- 6,000 a year, for an AC servo motor in splashed machines.
- It bolts the motor to the machine and carries the front bearing: 393 N across, 120 N along, 4 N m of reaction.
- Datum: mounting face, distances back; angles anticlockwise from the right, seen from the shaft end.
- Machine: IEC FF100, pilot 80 j6 standing 3 forward, four M6 on a 100 circle at 45°. Width limit 95.
- A pulley up to 55 across runs on the shaft right up to the mounting face's plane.
- Bearing: 35 outside, from 3 to 14.
- A steel ring, 56 across and tapped M3 on a 48 circle at 30, 150 and 270°, clamps the bearing from behind.
- Housing: front end at 10, bore 64, M4 threads on a 74 circle at 57° and every 90°; a 3 mm dowel on the same circle at 217° stands 3 out of it.
- The joint to the housing must keep out water jets.

Bearing seat, pilot and seal groove are all turned, so the casting must be sound there. Gravity die casting in A356 gives that, with stock on both faces.

The plate is 85 mm square and 10 mm thick, its corners clipped to a 114 mm circle. Inside the pilot a 62 mm recess goes 0.5 mm behind the mounting face, so the pulley never rubs. The bearing rests against a 28 mm throat. Its seat ends at 13.85 mm, so the ring stands 0.15 mm proud and the clamp presses on it, not on the flange.

M4 heads sink into 7.5 mm counterbores and end 1 mm below the mounting face. The counterbores cut slightly through the pilot's edge; on the 74 mm circle even a bare 7 mm head reaches 40.5 mm from the axis.

Six cored pockets save metal between bearing boss and spigot, with ribs about 9 mm wide at the clamp screws. The spigot is 5.5 mm long and carries an O-ring groove.

CAD program (build123d, mm):

```python
"""Front flange. z = 0 is the mounting face and z points toward the shaft end, so the brief's distances back are negative here."""

import math
from functools import cache
from build123d import *

FLANGE = 85
FLANGE_T = 10
FLANGE_CORNER_D = 114
FLANGE_EDGE = 0.4
PILOT_D, PILOT_H = 80, 3
RECESS_D, RECESS_Z, RECESS_R = 62, -0.5, 1.5  # the floor lies behind the shaft's shoulder, so that a hub clears it
MOUNT_PCD, MOUNT_D, MOUNT_ANGLE = 100, 7, 45
THROAT_D = 28  # the opening in front of the bearing
LEAD_IN = 0.5
MOUTH = 0.3  # chamfer at the mouth of a hole
FLANGE_POCKET_R, FLANGE_WEB = (21, 26.8), 4.5
FLANGE_RIB, FLANGE_SCREW_RIB = 3, 9
FRONT_SEAT_D = 64
SPIGOT_L, SPIGOT_PLAY = 5.5, 0.03
SPIGOT_WALL = 3.2
RING_GROOVE_AT, RING_GROOVE_W, RING_GROOVE_DEPTH = 1.8, 2.1, 1.15
CLEARANCE = {2.5: 2.9, 3: 3.4, 4: 4.5}
FRONT_SCREW_PCD, FRONT_SCREW_ANGLE = 74, 57
FRONT_SCREW_BORE, FRONT_SCREW_Z = 7.5, -5
RETAINER_PCD, RETAINER_ANGLE = 48, 30
RETAINER_SCREW_BORE, RETAINER_SCREW_Z = 6, -5
DOWEL_OUT = 3
DOWEL_SLIP_D = 3.2
FRONT_DOWEL_ANGLE = 217
DRILL_POINT = 140
FRONT_BEARING, FRONT_BEARING_Z = (15, 35, 11, 21.4), -3  # 6202
BEARING_PLAY = 0.01
RETAINER_NIP = 0.15  # more than the 0.12 tolerance of the bearing's width; screws to 0.45 N m
DRAFT_OUT, DRAFT_IN = 1, 2
ROOT_R = 1


def tan(angle):
    return math.tan(math.radians(angle))


def polar(radius, angle):
    return radius * math.cos(math.radians(angle)), radius * math.sin(math.radians(angle))


def bolt_circle(pcd, count, first=0):
    return [polar(pcd / 2, first + 360 * i / count) for i in range(count)]


FRONT_SHOULDER_Z = FRONT_BEARING_Z - FRONT_BEARING[2]
BOSS_Z = FRONT_SHOULDER_Z + RETAINER_NIP
MOUNT_HOLES = bolt_circle(MOUNT_PCD, 4, MOUNT_ANGLE)
FRONT_SCREWS = bolt_circle(FRONT_SCREW_PCD, 4, FRONT_SCREW_ANGLE)
RETAINER_SCREWS = bolt_circle(RETAINER_PCD, 3, RETAINER_ANGLE)
FRONT_DOWEL = polar(FRONT_SCREW_PCD / 2, FRONT_DOWEL_ANGLE)


def outline(points, plane=Plane.XY):
    """A closed outline through points (x, y); a third number rounds that corner."""
    with BuildSketch(plane) as shape:
        Polygon(*[p[:2] for p in points], align=None)
        for radius in sorted({p[2] for p in points if len(p) == 3}):
            corners = [p[:2] for p in points if p[2:] == (radius,)]
            fillet([v for v in shape.vertices() if any(math.dist((v.X, v.Y), c) < 1e-5 for c in corners)], radius)
    return shape.sketch


def half_section(*points):
    """The outline (radius, z) of a round feature."""
    return outline(points, Plane.XZ)


def level(z):
    return Plane.XY.offset(z)


def dowel_socket():
    """The drilled hole that takes a dowel's free end."""
    r, depth = DOWEL_SLIP_D / 2, DOWEL_OUT + LEAD_IN
    with BuildPart() as hole:
        revolve(half_section((0, 0), (r + MOUTH, 0), (r, -MOUTH), (r, -depth), (0, -depth - r / tan(DRILL_POINT / 2))), Axis.Z)
    return hole.part


def through_hole(d, depth, counterbore=0, counterbore_depth=0):
    """A chamfered hole down from z = 0, with or without a counterbore."""
    mouth = (counterbore or d) / 2
    step = [(mouth, -counterbore_depth), (d / 2, -counterbore_depth)] if counterbore else []
    with BuildPart() as hole:
        revolve(half_section((0, 0), (mouth + MOUTH, 0), (mouth, -MOUTH), *step, (d / 2, -depth), (0, -depth)), Axis.Z)
    return hole.part


def facing_back(point, z):
    """A place on a face that looks toward -z."""
    return Location((*point, z), (180, 0, 0))


def spigot_wall(seat_d, face_z, way):
    """The outside of a spigot from its root to its tip, with the O-ring's groove and a lead-in."""
    r, groove_end = (seat_d - SPIGOT_PLAY) / 2, RING_GROOVE_AT + RING_GROOVE_W
    floor = seat_d / 2 - RING_GROOVE_DEPTH
    steps = [(r, 0), (r, RING_GROOVE_AT), (floor, RING_GROOVE_AT), (floor, groove_end), (r, groove_end), (r, SPIGOT_L - LEAD_IN), (r - LEAD_IN, SPIGOT_L)]
    return [(radius, face_z + way * along) for radius, along in steps]


def flange_plate(front=0, back=-FLANGE_T):
    """The square plate with its clipped corners, drafted from the mounting face."""
    with BuildPart() as plate:
        for z in (front, back):
            with BuildSketch(level(z)):
                inset = -z * tan(DRAFT_OUT)
                Rectangle(FLANGE - 2 * inset, FLANGE - 2 * inset)
                Circle(FLANGE_CORNER_D / 2 - inset, mode=Mode.INTERSECT)
        loft(ruled=True)
    return plate.part


@cache
def flange_pockets():
    """Six cored pockets between the bearing boss and the spigot, with a rib under each retainer screw."""
    depth = -FLANGE_WEB - BOSS_Z + 3
    with BuildPart() as pockets:
        with BuildSketch(level(-FLANGE_WEB)) as floor:
            Circle(FLANGE_POCKET_R[1])
            Circle(FLANGE_POCKET_R[0] + depth * tan(DRAFT_IN), mode=Mode.SUBTRACT)
            for rib, first in ((FLANGE_SCREW_RIB, RETAINER_ANGLE), (FLANGE_RIB, RETAINER_ANGLE + 60)):
                with PolarLocations(RETAINER_PCD / 2, 3, first):
                    Rectangle(RETAINER_PCD / 2, rib + depth * tan(DRAFT_IN), mode=Mode.SUBTRACT)
            fillet(floor.vertices(), 2 * ROOT_R)
        extrude(amount=-depth, taper=-DRAFT_IN - 0.5)
        fillet(pockets.edges().group_by(Axis.Z)[-1], ROOT_R)
    return pockets.part


def flange_bore():
    """From the recess in the pilot through the bearing seat to the spigot's tip."""
    seat, tip = (FRONT_BEARING[1] + BEARING_PLAY) / 2, -FLANGE_T - SPIGOT_L
    inside = FRONT_SEAT_D / 2 - SPIGOT_WALL
    return [(RECESS_D / 2 + LEAD_IN, PILOT_H), (RECESS_D / 2, PILOT_H - LEAD_IN), (RECESS_D / 2, RECESS_Z, RECESS_R), (THROAT_D / 2 + LEAD_IN, RECESS_Z),
            (THROAT_D / 2, RECESS_Z - LEAD_IN), (THROAT_D / 2, FRONT_BEARING_Z), (seat, FRONT_BEARING_Z), (seat, BOSS_Z + LEAD_IN), (seat + LEAD_IN, BOSS_Z), (inside, BOSS_Z), (inside, tip)]


tip = -FLANGE_T - SPIGOT_L
with BuildPart() as flange:
    add(flange_plate())
    chamfer(flange.edges().group_by(Axis.Z)[-1], FLANGE_EDGE)
    revolve(half_section((0, PILOT_H), (PILOT_D / 2 - LEAD_IN, PILOT_H), (PILOT_D / 2, PILOT_H - LEAD_IN), (PILOT_D / 2, 0), (0, 0)), Axis.Z)
    revolve(half_section((0, -FLANGE_T), *spigot_wall(FRONT_SEAT_D, -FLANGE_T, -1), (0, tip)), Axis.Z)
    revolve(half_section((0, PILOT_H), *flange_bore(), (0, tip)), Axis.Z, mode=Mode.SUBTRACT)
    add(flange_pockets(), mode=Mode.SUBTRACT)
    with Locations(*MOUNT_HOLES):
        add(through_hole(MOUNT_D, FLANGE_T), mode=Mode.SUBTRACT)
    with Locations(*[(*at, PILOT_H) for at in FRONT_SCREWS]):
        add(through_hole(CLEARANCE[4], PILOT_H + FLANGE_T, FRONT_SCREW_BORE, PILOT_H - FRONT_SCREW_Z), mode=Mode.SUBTRACT)
    with Locations(*[(*at, RECESS_Z) for at in RETAINER_SCREWS]):
        add(through_hole(CLEARANCE[3], RECESS_Z - BOSS_Z, RETAINER_SCREW_BORE, RECESS_Z - RETAINER_SCREW_Z), mode=Mode.SUBTRACT)
    with Locations(facing_back(FRONT_DOWEL, -FLANGE_T)):
        add(dowel_socket(), mode=Mode.SUBTRACT)

result = flange.part
```
